Inside a closed steel power unit, wires at 230 V end in push-on terminals just above the steel floor; this part keeps a terminal that has come off from touching that floor. Measured from mid-width and the front face of the unit, the terminals lie over x -96 to 184 mm and y 26 to 57 mm, and the lowest comes within 4.2 mm of the steel. A flange covers the floor up to y 13, side flanges begin at x ±205, and an earth stud's washer begins at y 142. It bears no load, at up to 45 °C in the room and somewhat more in the case. One goes into each of 4,000 units a year.

A loose terminal can drop anywhere its wire lets it, so the sheet has to reach past the row of terminals. It measures 406 x 125 mm. Centred at x 0 and y 77.5, it covers x -203 to 203 and y 15 to 140, and stays 2 mm clear of the flanges and the washer.

Some wires join two of these terminals and are about 50 mm long. With its 24 mm terminal, an end that comes off can reach about 75 mm behind the terminal that still holds the wire, to y 132; it can swing out past the ends of the row too. The sheet runs 8 mm beyond that at the rear, and at the sides it fills the floor up to the 2 mm gaps. At the right, a loose end can still swing past the sheet to the side flange, which begins 21 mm from the row and has only its paint. One of 300 x 80 mm, centred on the row and 2 mm behind the front flange, would end at y 95, which is 37 mm short.

Flame-retardant polycarbonate film, 0.5 mm thick, insulates 230 V with ample reserve and takes little of the 4.2 mm. Paint alone could be scratched through by a terminal.

The film is cut on a steel-rule die, which is cheap for a plain outline. It is stuck down, so it needs no holes through which a wire could reach the steel. The corners have a 5 mm radius, because square ones lift more easily.

CAD program (CadQuery, mm):

```python
"""Insulating sheet. The origin is the middle of its stuck-down face, not the brief's datum."""

import cadquery as cq

LINER_L = 406
LINER_W = 125
LINER_T = 0.5
LINER_R = 5

result = (
    cq.Workplane("XY")
    .rect(LINER_L, LINER_W)
    .extrude(LINER_T)
    .edges("|Z")
    .fillet(LINER_R)
)
```
